Half of a connector's pistol handle, split along the axis, is needed 4,000 times a year for outdoor use; it bears 150 N from a hand and a 250 N tug on the cable. With x back from the connector's rim, y up and the split at z = 0, it lies on the -z side and holds an insert 60.9 across, flat at y = 23.4, with a flange 64.4 across from x = 41.5 to 44.5 and a retainer 54 across from there to 47, and a 17 mm cable whose axis leaves at (175.5, -71), 45 degrees down. Up the cable from that point, a rubber boot 29 across has a neck 23 across and 3 wide at 23 mm, and a strap at 46 mm has screws 12.8 either side and feet 3 mm from the split. The other half has a lip 1 wide and 1.5 high, 1.3 inside its outline, and takes 2.9 x 16 screws at (68, 18.5), (68, -25), (112, 9.5) and, 33 mm up the cable, 13.3 either side.

Glass-filled nylon gives a tough, insulating grip, and the split along the axis lets every inner piece be laid in before closing. Walls are 2.5 mm, with 0.6 degree of draft.

The end wall and a rib behind it trap the insert's flange in a gap that is 4 mm wide at the split and filled with sealant. A second rib enters the boot's neck with a radius of 11.2, which squeezes the rubber by 0.3 and seals it.

The tug goes through this half. Under the strap a rib with a 7.7 radius bites 0.8 into the jacket, and two bosses beside it take the strap's screws. Both are moulded into the wall, so the contacts stay unloaded.

The five closing screws enter from this side. Their heads sit in wells, 7 mm from the split, on bosses tied to the wall. Two wells open outward near the front, where the skin would thin to a feather edge. A step 1.7 deep inside the edge receives the other half's lip.

The model, in CadQuery:

```python
"""Rear shell."""

import math
import cadquery as cq

M3_CLEAR = 3.2
PILOT_D, BOSS_D = 2.4, 6  # for 2.9 thread-forming screws
SHROUD_R = 30
SHROUD_FLAT = 23
FLANGE_AT = 41.5
NOSE_L = 44.5
RETAINER_R = 27
DRAFT, SHUT_OFF = 0.6, 3.5  # walls lean so much to a mould's pull, and so much where steel shuts on steel
SHELL_WALL = 2.5
SECTIONS = [  # top x, y; bottom x, y; half width; fullness above and below (0.55 is an ellipse)
    (38.5, 28.5, 38.5, -35, 35, 0.9, 0.6), (49, 28, 49, -34.5, 34.5, 0.9, 0.6), (62, 25.5, 61, -32, 31.5, 0.86, 0.63),
    (77, 22.5, 74, -29, 27, 0.82, 0.68), (92, 20, 86, -27, 23, 0.8, 0.72), (106, 18, 96, -26, 20.5, 0.8, 0.76),
    (116, 15, 103, -27, 19, 0.8, 0.78), (126, 5.5, 108, -31, 18.5, 0.8, 0.8), (139, -7.5, 115, -37.5, 18.5, 0.8, 0.8),
    (154, -22.5, 124, -46.5, 18.5, 0.8, 0.8), (169, -37.5, 131.5, -54, 18.5, 0.8, 0.8), (183, -51.5, 138, -60.5, 18.5, 0.8, 0.8),
    (193, -62, 143.5, -66, 18.5, 0.8, 0.8), (199.5, -71, 149.5, -71, 18, 0.78, 0.78)]
WIDEST = 0.45
GRIP_ANGLE, GRIP_END = 45, (175.5, -71)
GRIP = cq.Location((*GRIP_END, 0), (0, 0, 1), -GRIP_ANGLE)  # x runs down the grip, from its end
SEAMS = [[(190, -51), (142, -55), (103, -16), (64, -20)], [(72, 17), (112, 13)]]
SEAM_W, SEAM_DEEP, FIELD_AT, FIELD = 1, 0.5, (55, 0), (26, 9)
FINGER_XS, FINGER_Y, FINGER_W, FINGER_H = range(-65, -24, 8), -14, 3.5, 0.8
HEAD_BOSSES = [((68, 18.5), 90), ((68, -25), -90), ((112, 9.5), 70)]  # place, and the way to the wall
WELL_LIPS, WELL_NOTCH = (15, 8), 5  # the first two screw wells open outward above a lip, where the skin would thin to an edge
GRIP_BOSS_X, GRIP_BOSS_Y, SCREW_SEAT = -33, 13.3, 7
CLAMP_X = -46
CLAMP_Y = 12.8
CLAMP_T = 3
CLAMP_R = 7.7
LIP_IN, LIP_H = 1.3, 1.5  # the lip that lines up the shells
BOOT_TO = 38
BOOT_ROOT_R = 14.5
BOOT_NECK_X = -23
BOOT_NECK_R = 11.5
BOOT_SQUEEZE = 0.3
BOOT_SLOT_W = 3


def slope(length, lean=DRAFT):
    return length * math.tan(math.radians(lean))


def on_grip(x, y):
    return (GRIP * cq.Location((x, y, 0))).toTuple()[0][:2]


def across(x):
    """A workplane across the connector's axis, with y up."""
    return cq.Workplane(cq.Plane((x, 0, 0), (0, 0, -1), (1, 0, 0)))


def pegs(places, d, z0, z1, grow=-1):
    """Drafted pegs or holes, d across at z0, that narrow (or grow) toward z1."""
    return cq.Workplane(origin=(0, 0, z0)).pushPoints(places).circle(d / 2).extrude(z1 - z0, taper=-grow * DRAFT)


def skin(inset=0.0):
    """Half of the handle's body, inset from its outside; both ends lean in for draft."""
    rows = [(cq.Vector(*r[:2]), cq.Vector(*r[2:4]), *r[4:]) for r in SECTIONS]
    for end, near, way in ((0, 1, cq.Vector(1, 0)), (-1, -2, cq.Vector(0, 1))):
        rows[end] = (*(p + (q - p) * (inset / (q - p).dot(way)) for p, q in zip(rows[end][:2], rows[near][:2])), *rows[end][2:])
    wires = []
    for k, (top, bottom, half, *fullness) in enumerate(rows):
        before, after, down = rows[max(k - 1, 0)], rows[min(k + 1, len(rows) - 1)], (bottom - top).normalized()
        top, bottom = [p + down * (way * inset / (after[i] - before[i]).normalized().cross(down).Length)
                       for i, p, way in ((0, top, 1), (1, bottom, -1))]
        middle = rows[k][0] + (rows[k][1] - rows[k][0]) * WIDEST
        out = cq.Vector(slope(1) * (k == 0), slope(1) * (k == len(rows) - 1), 1) * (half - inset)
        arcs = [cq.Edge.makeBezier([p, p + (out + (middle - p).normalized() * (0.03 * out.z)) * f,
                                    middle + out + (p - middle) * f, middle + out])
                for p, f in zip((top, bottom), fullness)]
        wires.append(cq.Wire.assembleEdges([*arcs, cq.Edge.makeLine(bottom, top)]))
    return cq.Workplane(obj=cq.Solid.makeLoft(wires))


def shell_openings():
    """Where nose and boot leave the handle. Over the nose's flat the mouth is bevelled, so that its edge leans for the mould's shut-off."""
    r, flat, edge = SHROUD_R + slope(FLANGE_AT) + 0.1, SHROUD_FLAT + slope(FLANGE_AT) + 0.2, SECTIONS[0][0] + 0.3
    half = math.sqrt(r ** 2 - flat ** 2)
    roof = cq.Face.makeFromWires(cq.Wire.makePolygon(
        [(edge, flat, -half), (edge, flat + slope(half, SHUT_OFF), 0), (edge, flat, half)], close=True))
    bevel = cq.Solid.extrudeLinear(roof, cq.Vector(1, -1.5, 0).normalized() * 2)
    mouth = (
        across(edge - 5)
        .moveTo(-half, flat)
        .lineTo(0, flat + slope(half))
        .lineTo(half, flat)
        .threePointArc((0, -r), (-half, flat))
        .close()
        .extrude(FLANGE_AT + 1 - (edge - 5))
        .union(cq.Solid.extrudeLinear(roof, cq.Vector(-5, 0, 0)))
        .union(bevel)
    )
    boot = across(BOOT_NECK_X + 2.5).circle(BOOT_ROOT_R + 0.1).extrude(BOOT_TO - (BOOT_NECK_X + 2.5))
    return mouth, boot.val().moved(GRIP)


BOSSES = HEAD_BOSSES + [(on_grip(GRIP_BOSS_X, i * GRIP_BOSS_Y), i * 90 - GRIP_ANGLE) for i in (-1, 1)]
SHELL_SCREWS = [place for place, _ in BOSSES]
CLAMP_BOSSES = [(on_grip(CLAMP_X, i * CLAMP_Y), i * 90 - GRIP_ANGLE) for i in (-1, 1)]
CLAMP_SCREWS = [place for place, _ in CLAMP_BOSSES]
SHELL_H = SECTIONS[0][4] + 1


def rim_band(outer, inner):
    """A band of the parting face, between two insets from the outside."""
    return skin(outer).faces("<Z").val().cut(skin(inner).faces("<Z").val()).Faces()[0]


def screw_wells():
    wells = pegs(SHELL_SCREWS, BOSS_D, SCREW_SEAT, SHELL_H, grow=1)
    for (place, way), lip in zip(HEAD_BOSSES, WELL_LIPS):
        wells = wells.union(
            cq.Workplane(origin=(*place, lip))
            .transformed(rotate=(0, 0, way))
            .center(BOSS_D / 2, 0)
            .rect(BOSS_D, WELL_NOTCH)
            .extrude(SHELL_H - lip, taper=-DRAFT)
        )
    return wells


def outer_shell():
    """The half body with its seams, label field and finger ribs."""
    bent, ((x0, y0), (x1, y1)) = SEAMS
    long_seam = (
        cq.Workplane()
        .newObject(cq.Wire.makePolygon([(x, y, 0) for x, y in bent]).fillet(4).offset2D(SEAM_W / 2))
        .toPending()
        .extrude(SHELL_H + 1)
    )
    short_seam = (
        cq.Workplane()
        .pushPoints([((x0 + x1) / 2, (y0 + y1) / 2)])
        .slot2D(math.hypot(x1 - x0, y1 - y0) + SEAM_W, SEAM_W, math.degrees(math.atan2(y1 - y0, x1 - x0)))
        .extrude(SHELL_H + 1)
    )
    field = cq.Workplane(origin=(*FIELD_AT, 0)).rect(*FIELD).extrude(SHELL_H + 1).edges("|Z").fillet(2)
    marks = long_seam.union(short_seam).union(field).translate((0, 0, -1))

    fingers = (
        cq.Sketch()
        .push([(x, FINGER_Y - 12 / 2) for x in FINGER_XS])
        .rect(FINGER_W, 12)
        .reset()
        .vertices()
        .fillet(1)
    )
    ribs = (
        cq.Workplane(origin=(*GRIP_END, -1))
        .transformed(rotate=(0, 0, -GRIP_ANGLE))
        .placeSketch(fingers)
        .extrude(SHELL_H, taper=1)
    )
    return skin().cut(marks.cut(skin(SEAM_DEEP))).union(ribs.intersect(skin(-FINGER_H)))


def tied(bosses, d, z):
    """Screw bosses tied to the wall."""
    feet = cq.Workplane()
    for place, way in bosses:
        feet = feet.union(
            cq.Workplane(origin=(*place, z))
            .transformed(rotate=(0, 0, way))
            .center(6, 0)
            .slot2D(12 + d, d)
            .extrude(SHELL_H - z, taper=-DRAFT)
        )
    return feet


def rib(place, t, r, z=0):
    """A rib across the handle, with a round opening."""
    foot = cq.Workplane(origin=(0, 0, z)).rect(t, 2 * SHELL_H).extrude(SHELL_H, taper=-DRAFT)
    return foot.cut(across(-t).circle(r).extrude(2 * t)).val().moved(place)


def make_shell():
    """Half of the handle, on the +z side: a rib behind the nose's flange, a bulkhead that squeezes the boot's neck, and screw bosses tied to the wall."""
    inside = (
        tied(BOSSES, BOSS_D, 0)
        .union(rib(cq.Location((NOSE_L + 1.4, 0, 0)), 1.8, RETAINER_R + 0.8))
        .union(rib(GRIP * cq.Location((BOOT_NECK_X, 0, 0)), BOOT_SLOT_W - 0.8, BOOT_NECK_R - BOOT_SQUEEZE))
        .union(tied(BOSSES, BOSS_D + 3, SCREW_SEAT - SHELL_WALL))
        .union(tied(CLAMP_BOSSES, BOSS_D, CLAMP_T))
        .union(rib(GRIP * cq.Location((CLAMP_X, 0, 0)), SHELL_WALL, CLAMP_R, CLAMP_T))
        .cut(pegs(CLAMP_SCREWS, PILOT_D, 0, SHELL_H))
    )
    lip = cq.Solid.extrudeLinear(rim_band(LIP_IN - 0.1, SHELL_WALL + 0.3), cq.Vector(0, 0, LIP_H + 0.2))
    shell = (
        outer_shell()
        .cut(skin(SHELL_WALL).cut(inside))
        .cut(lip)
        .cut(cq.Workplane().pushPoints(SHELL_SCREWS).circle(M3_CLEAR / 2).extrude(SCREW_SEAT))
        .cut(screw_wells())
    )
    for opening in shell_openings():
        shell = shell.cut(opening)
    return shell


result = make_shell().mirror("XY")
```
